Please design the body of a stand-and-transfer aid: the user leans the chest on it, grips it and stands with the knees in it.

Datum: midline, floor, and y = 0 at the chest; y runs rearward. It covers a steel frame:
- posts 20 × 40 at x ±132, y -81, top at z 480
- a 25 mm square tube at y -148, z 138, bending forward to casters at x ±264, y -292
- four M8 screws, in steel spacers 16 across, from the rear at x ±84, z 385 and 455, through a 5 mm aluminium knee plate that lies against a face at y -89.5
- the knee bracket that takes these screws: a 4 mm plate across the posts' front faces, x ±135, y -105 to -101, z 365 to 475, with weld nuts on its front and rubber rings on its rear that press the body's wall against the knee plate
- four M6 screws up through the legs at x ±132, y 100 and 170, leg tops at z 45.

A hip belt passes each side at z 716 through a liner 119 × 15, centred at y -37.5, z 747.5.

Hands pull 500 N rearward at z 926, the chest presses down with 500 N, and each belt end pulls 700 N. Disinfectant daily; 300 a year; small tooling.

Above z 480 there is no frame, so the body itself must carry hands and belt. I make it one closed hollow moulding without seams: rotomoulded nylon 6 with a 5 mm wall. Injection moulding would need large tools and a joint. Polyethylene would sway more.

The upper part is a U, 27 thick and 140 deep along the pull, with 476 clear inside. It carries a sloping top with a 380 × 158 opening, which leaves a grip bar 36 deep at the front.

Below, a drafted bay between the posts takes the knees, with wings beside them. An arch covers the tube and casters.

The underside is routed open so that the body can be lowered over the frame; the slot for the tube's arms is 38 wide. The belt liners get seats of 119.8 × 15.4. The M8 holes are 16.5, to pass steel spacers. Hexagonal holes keep the M6 rivet nuts from turning, and each leg cover has a 6 mm drain.

The model, in build123d:

```python
"""Shell. Its datum is the top rest, which lies level in the piece and slopes in the product."""

import functools
import math
from build123d import *

WALL = 5  # of nylon, since the U alone carries the grip bar and the belt
RING_R, RING_THICK, RING_DEPTH, RING_Z, RING_EDGE = 265, 27, 140, 737, 12.5  # the U that carries the top rest
RING_RISE, RIM_LEAN = 7, 17  # the U's inside rises toward the user by this angle, and the foot of its rear rim stands this far forward
REST_Z, REST_SLOPE, REST_UNDER_Z, REST_UNDER_SLOPE = 915, 6, 830, 17  # top and underside at y = 0, and their rise to the front
REST_FRONT, REST_CORNER, REST_HEEL, REST_BLEND = -258, 92, 25, 28
OPENING_X, OPENING_REAR, OPENING_FRONT, OPENING_REAR_R, OPENING_FRONT_R = 190, -64, -222, 20, 50  # between chest rest and grip bar, plan
NOTCH_X, NOTCH_DEPTH = 40, 3  # flat in the middle of the grip bar
PANEL_X, PANEL_FRONT, PANEL_CORNER = 152, -132, 38
PANEL_BACK, KNEE_BLEND = -24, 11  # the user's side
BAY_SIDE, BAY_DRAFT = [(108, 100), (114, 560)], 1  # x and z of the side of the bay that takes the knees forward between the posts
BAY_ROOF, BAY_CORNER, BAY_BLEND, BAY_EDGE = 16, 16, 8, 6  # its roof rises by this angle from the foot of the U, and three radii
WING_IN, WING_LOW, COVER_IN, CHEEK_DRAFT = 129, 345, 111, 1  # the inner face of wing and leg cover at its front: upright above WING_LOW
EDGE, NECK_BLEND, CHEEK_FRONT, CHEEK_REAR, COVER_END, COVER_R = 9, 10, -46, 6, 214, 13
ARCH_TIP, ARCH_TOP, ARCH_SLOPE, ARCH_LOW, ARCH_LOW_SLOPE = -346, 150, 18, 106, 4  # top and lower edge at the tips, and their rise to the rear
ARCH_OUT, ARCH_IN, ARCH_FRONT, ARCH_BACK = 303, 222, -191, -99
ARCH_OUT_R, ARCH_IN_R, ARCH_TIP_R, ARCH_SWEEP, ARCH_EDGE, ARCH_LOW_EDGE, ARCH_BLEND = 128, 88, 32, 10, 18, 8, 36
LEG_TOP = 45
SHELL_NUT_AF = 9
SHELL_NUT_RIM = 1.5
COVER_LOW = LEG_TOP + SHELL_NUT_RIM  # the nuts' heads stand on the legs, so the screws clamp steel only
DRAIN_Y, DRAIN_D = -25, 6  # in the floor of each leg cover
CHEEK_CORNERS = [(CHEEK_FRONT, 532), (CHEEK_FRONT, COVER_LOW, 14), (COVER_END, COVER_LOW, COVER_R), (COVER_END, 74, 14), (CHEEK_REAR, 100, 40),
                 (CHEEK_REAR, 262, 20), (114, 300, 50), (118, 478, 32), (52, 516, 40)]
SLOT_Y = -37.5
SLOT_W = 7
SLOT_LOW = 692
SLOT_HIGH = 803
LINER_WALL = 4
SLOT_Z, LINER_L, LINER_W = (SLOT_LOW + SLOT_HIGH) / 2, SLOT_HIGH - SLOT_LOW + 2 * LINER_WALL, SLOT_W + 2 * LINER_WALL
CUT_L, CUT_W = LINER_L + 0.8, LINER_W + 0.4  # the routed seat of the liner
WINDOW_LIP, WINDOW_SIDE, WINDOW_NECK, WINDOW_STEP, WINDOW_HALF, WINDOW_R = 7, 146, 115, -57.5, 19, 8  # in the underside, for the frame
SHELL_SHIFT = 6  # the shell is lowered this far behind its place, and then drawn forward
LEG_X = 132
LEG_BOLTS = (100, 170)
POST_Y = -81
POST_D = 40
BOW_Y = -148
BOW_R = 90
BOW_RUN_ON = 20
CASTER_X = 264
CASTER_Y = -292
BUFFER_GAP = 6.5
POST_FRONT = POST_Y - POST_D / 2
BAY_Y = POST_FRONT + BUFFER_GAP + WALL  # the face of the shell that carries the knee plate
KNEE_BOLTS = [(x, z) for z in (385, 455) for x in (-84, 84)]
SPACER_HOLE = 16.5


def tan(degrees):
    return math.tan(math.radians(degrees))


def sin(degrees):
    return math.sin(math.radians(degrees))


def cos(degrees):
    return math.cos(math.radians(degrees))


UP = (Align.CENTER, Align.CENTER, Align.MIN)


def outline(corners):
    """A face through corners (u, v) or (u, v, radius)."""
    with BuildSketch(mode=Mode.PRIVATE) as sketch:
        Polygon(*[corner[:2] for corner in corners], align=None)
        for u, v, *radius in corners:
            if radius:
                fillet(sketch.vertices().sort_by_distance((u, v, 0))[0], radius[0])
    face = sketch.sketch.face()
    return face if face.normal_at().Z > 0 else -face


def both_sides(half):
    """The corners of a half at +u, and their mirror images."""
    return half + [(-u, *rest) for u, *rest in reversed(half)]


def edge_at(builder, *point):
    return min(builder.edges(), key=lambda edge: edge.distance_to(point))


def rest_z(y):
    return REST_Z - y * tan(REST_SLOPE)


def rest_under_z(y):
    return REST_UNDER_Z - y * tan(REST_UNDER_SLOPE)


def arch_z(y):
    return ARCH_TOP + (y - ARCH_TIP) * tan(ARCH_SLOPE)


def arch_under_z(y):
    return ARCH_LOW + (y - ARCH_TIP) * tan(ARCH_LOW_SLOPE)


def roof_r(y):
    """The bay's roof is a cone about the U's axis."""
    return RING_R - (y - BAY_Y) * tan(BAY_ROOF)


def u_band(head):
    """The half at +x of the U and its uprights."""
    foot = (-RIM_LEAN, RING_Z - RING_R)
    with BuildPart(mode=Mode.PRIVATE) as band:
        with BuildSketch(Plane.YZ):
            with BuildLine():
                Polyline(foot, (-RING_DEPTH, RING_Z - RING_R), (-RING_DEPTH, head), (0, head), (0, RING_Z))
                TangentArc((0, RING_Z), foot, tangent=(0, -1))
            make_face()
        extrude(amount=RING_R)
        with BuildSketch(Plane.XZ):
            with Locations((0, RING_Z + 100)):
                SlotCenterToCenter(200, 2 * RING_R, rotation=90)
        extrude(amount=RING_DEPTH, mode=Mode.INTERSECT)
        with BuildSketch(Plane((0, RING_EDGE - RING_DEPTH, RING_Z), x_dir=(1, 0, 0), z_dir=(0, -cos(RING_RISE), -sin(RING_RISE)))):
            with Locations((0, 100)):
                SlotCenterToCenter(200, 2 * (RING_R - RING_THICK), rotation=90)
        extrude(amount=2 * RING_DEPTH, both=True, mode=Mode.SUBTRACT)
    return band.part


def upper_loop():
    """The half at +x of the U with its uprights, the chest rest, the arm rests and the grip bar."""
    inner = RING_R - RING_THICK
    nose, head, upright = REST_FRONT - 20, rest_under_z(-RING_DEPTH) + 8, RING_Z + 50
    with BuildPart(mode=Mode.PRIVATE) as loop:
        with BuildSketch(Plane.YZ):
            add(outline([(0, REST_UNDER_Z), (0, REST_Z, REST_HEEL), (nose, rest_z(nose)), (nose, rest_under_z(nose))]))
        extrude(amount=RING_R)
        with BuildSketch():
            add(outline([(-50, 50), (-50, REST_FRONT), (RING_R, REST_FRONT, REST_CORNER), (RING_R, 50)]))
        extrude(amount=1000, mode=Mode.INTERSECT)
        add(u_band(head))
        fillet(edge_at(loop, inner, -RING_DEPTH, upright), RING_EDGE)
        fillet(edge_at(loop, inner, -RING_DEPTH / 2, rest_under_z(-RING_DEPTH / 2)), REST_BLEND)
        fillet([edge_at(loop, x, y, upright) for x, y in ((RING_R, -RING_DEPTH), (RING_R, 0), (inner, 0))], RING_EDGE)
        with BuildSketch(Plane.XY.offset(upright)):
            add(outline([(-50, OPENING_REAR), (-50, OPENING_FRONT), (OPENING_X, OPENING_FRONT, OPENING_FRONT_R), (OPENING_X, OPENING_REAR, OPENING_REAR_R)]))
        extrude(amount=200, mode=Mode.SUBTRACT)
        fillet([edge_at(loop, 50, OPENING_REAR, z) for z in (rest_z(OPENING_REAR), rest_under_z(OPENING_REAR))], RING_EDGE)
        with BuildSketch(Plane.XY.offset(upright)):
            add(outline([(-50, nose), (NOTCH_X + 8, nose), (NOTCH_X, REST_FRONT + NOTCH_DEPTH, 2), (-50, REST_FRONT + NOTCH_DEPTH)]))
        extrude(amount=200, mode=Mode.SUBTRACT)
    return loop.part


def arch():
    """The half at +x of the arch over the casters."""
    toe, heel, root = ARCH_TIP - 50, ARCH_BACK + 30, PANEL_X - PANEL_CORNER
    shoulder = ARCH_BACK - (ARCH_OUT - root) * tan(ARCH_SWEEP)
    with BuildPart(mode=Mode.PRIVATE) as arm:
        with BuildSketch():
            add(outline([(-50, ARCH_BACK), (-50, ARCH_FRONT), (ARCH_IN, ARCH_FRONT, ARCH_IN_R), (ARCH_IN, ARCH_TIP, ARCH_TIP_R),
                         (ARCH_OUT, ARCH_TIP, ARCH_TIP_R), (ARCH_OUT, shoulder, ARCH_OUT_R), (root, ARCH_BACK, 60)]))
        extrude(amount=300)
        with BuildSketch(Plane.YZ):
            add(outline([(toe, arch_under_z(toe)), (heel, arch_under_z(heel)), (heel, arch_z(heel)), (toe, arch_z(toe))]))
        extrude(amount=400, mode=Mode.INTERSECT)
        fillet(edge_at(arm, 50, ARCH_FRONT, arch_z(ARCH_FRONT)), ARCH_EDGE)
        fillet(edge_at(arm, 50, ARCH_FRONT, arch_under_z(ARCH_FRONT)), ARCH_LOW_EDGE)
    return arm.part


def lower_body():
    """The half at +x of the knee panel with its wing, leg cover and arch."""
    inner, ahead, top, shin = (WING_IN + COVER_IN) / 2, PANEL_FRONT - 20, 560, 200
    with BuildPart(mode=Mode.PRIVATE) as panel:
        with BuildSketch(Plane.YZ):
            add(outline([(ahead, arch_under_z(ahead)), (PANEL_BACK, arch_under_z(PANEL_BACK), KNEE_BLEND), (PANEL_BACK, top), (ahead, top)]))
        extrude(amount=PANEL_X)
        with BuildSketch():
            add(outline([(-50, 50), (-50, PANEL_FRONT), (PANEL_X, PANEL_FRONT, PANEL_CORNER), (PANEL_X, 50)]))
        extrude(amount=top, mode=Mode.INTERSECT)
    with BuildPart(mode=Mode.PRIVATE) as body:
        with BuildSketch(Plane.YZ):
            add(outline(CHEEK_CORNERS))
        extrude(amount=PANEL_X)
        with BuildSketch(Plane.XZ.offset(-CHEEK_FRONT)):  # the bay for the legs, which widens toward the user
            with BuildLine():
                Polyline((COVER_IN, LEG_TOP), (-50, LEG_TOP), (-50, top), (WING_IN, top), (WING_IN, WING_LOW))
                TangentArc((WING_IN, WING_LOW), (COVER_IN, LEG_TOP), tangent=(0, -1))
            make_face()
        extrude(amount=2 * COVER_END, dir=(tan(CHEEK_DRAFT), 1, 0), mode=Mode.SUBTRACT)
        fillet(edge_at(body, inner, CHEEK_REAR, shin), EDGE)
        add(panel.part)
        fillet(edge_at(body, inner, PANEL_BACK, shin), KNEE_BLEND)
        fillet(edge_at(body, PANEL_X, CHEEK_REAR, shin), EDGE)
        add(arch())
        fillet(edge_at(body, 50, PANEL_FRONT, arch_z(PANEL_FRONT)), ARCH_BLEND)
        with BuildSketch(Plane.XZ.offset(RIM_LEAN + 2.5)):  # the saddle in which the U lies
            with Locations((0, RING_Z)):
                Circle(RING_R - RING_THICK / 2)
        extrude(amount=200, mode=Mode.SUBTRACT)
    return body.part


def knee_bay():
    """The half at +x of the room for shins and knees, in the panel's back and under the U."""
    (low_x, low), (top_x, top) = BAY_SIDE
    ahead, behind = BAY_Y - 20, BAY_Y + 130
    with BuildPart(mode=Mode.PRIVATE) as bay:
        with BuildSketch(Plane.XZ.offset(-BAY_Y)):
            add(outline([(-30, low), *BAY_SIDE, (-30, top)]))
        extrude(amount=100, dir=(tan(BAY_DRAFT), 1, 0))
        with Locations(Location((0, ahead, RING_Z), (-90, 0, 45))):
            Cone(roof_r(ahead), roof_r(behind), behind - ahead, align=UP, mode=Mode.SUBTRACT)
        fillet(edge_at(bay, top_x, BAY_Y + 40, RING_Z - math.sqrt(roof_r(BAY_Y + 40) ** 2 - top_x ** 2)), BAY_CORNER)
        fillet(edge_at(bay, (low_x + top_x) / 2, BAY_Y, (low + top) / 2), BAY_BLEND)
    return bay.part


def bay_mouth(body, depth=0):
    """The edge that runs round the bay, or that one so deep in the wall."""
    return edge_at(body, BAY_SIDE[1][0] - 1 + depth, PANEL_BACK - depth, WING_LOW + 40)


@functools.cache
def shell_skin():
    """The half at +x of the whole moulding, solid, before the bay's mouth is rounded."""
    with BuildPart(mode=Mode.PRIVATE) as skin:
        add(lower_body())
        add(upper_loop())
        fillet(edge_at(skin, 20, PANEL_FRONT, RING_Z - RING_R), NECK_BLEND)
        add(knee_bay(), mode=Mode.SUBTRACT)
    return skin.part


WINDOW_PLANE = Plane((0, 0, arch_under_z(0)), x_dir=(1, 0, 0), z_dir=(0, sin(REST_SLOPE), cos(REST_SLOPE)))


def window_outline():
    """The way in for the square tube (BOW), posts and knee bracket, in WINDOW_PLANE."""
    front, inside, outside = CASTER_Y - BOW_RUN_ON - SHELL_SHIFT - 6, CASTER_X - WINDOW_HALF, CASTER_X + WINDOW_HALF
    half = [(inside, BOW_Y - WINDOW_HALF - SHELL_SHIFT, BOW_R - WINDOW_HALF), (inside, front, 10), (outside, front, 10),
            (outside, BOW_Y + WINDOW_HALF, BOW_R + WINDOW_HALF), (WINDOW_SIDE, BOW_Y + WINDOW_HALF, WINDOW_R), (WINDOW_SIDE, WINDOW_STEP, WINDOW_R),
            (WINDOW_NECK, WINDOW_STEP, WINDOW_R), (WINDOW_NECK, BAY_Y - WINDOW_LIP, BAY_BLEND + WINDOW_LIP)]
    return outline(both_sides([(x, WINDOW_PLANE.to_local_coords(Vector(0, y, arch_under_z(y))).Y, radius) for x, y, radius in half]))


with BuildPart(mode=Mode.PRIVATE) as window:
    with BuildSketch(WINDOW_PLANE):
        add(window_outline())
    extrude(amount=100, both=True)
    with BuildSketch(Plane.YZ):
        add(outline([(y, arch_under_z(y) + rise) for y, rise in ((ARCH_TIP, -5), (0, -5), (0, 12), (ARCH_TIP, 12))]))
    extrude(amount=ARCH_OUT, both=True, mode=Mode.INTERSECT)
with BuildPart(mode=Mode.PRIVATE) as half:
    add(shell_skin())
    offset(amount=-WALL, openings=half.faces().filter_by_position(Axis.X, -0.01, 0.01))
    fillet(bay_mouth(half), BAY_EDGE)
    fillet(bay_mouth(half, WALL), BAY_EDGE / 2)  # the powder gathers behind this edge
    add(window.part, mode=Mode.SUBTRACT)
    with BuildSketch(Plane.YZ.offset(RING_R + 1)):
        with Locations((SLOT_Y, SLOT_Z)):
            SlotOverall(CUT_L, CUT_W, rotation=90)
    extrude(amount=-RING_THICK - 10, mode=Mode.SUBTRACT)
    with BuildSketch(Plane.XZ.offset(-BAY_Y - 1)):
        with Locations(*[place for place in KNEE_BOLTS if place[0] > 0]):
            Circle(SPACER_HOLE / 2)
    extrude(amount=WALL + 2, mode=Mode.SUBTRACT)
    with BuildSketch(Plane.XY.offset(COVER_LOW - 1)):
        with Locations(*[(LEG_X, y) for y in LEG_BOLTS]):
            RegularPolygon(SHELL_NUT_AF / 2, 6, major_radius=False)
        with Locations((LEG_X, DRAIN_Y)):
            Circle(DRAIN_D / 2)
    extrude(amount=WALL + 2, mode=Mode.SUBTRACT)
with BuildPart() as shell:
    add(half.part, rotation=(REST_SLOPE, 0, 0))
    mirror(about=Plane.YZ)

result = shell.part
```
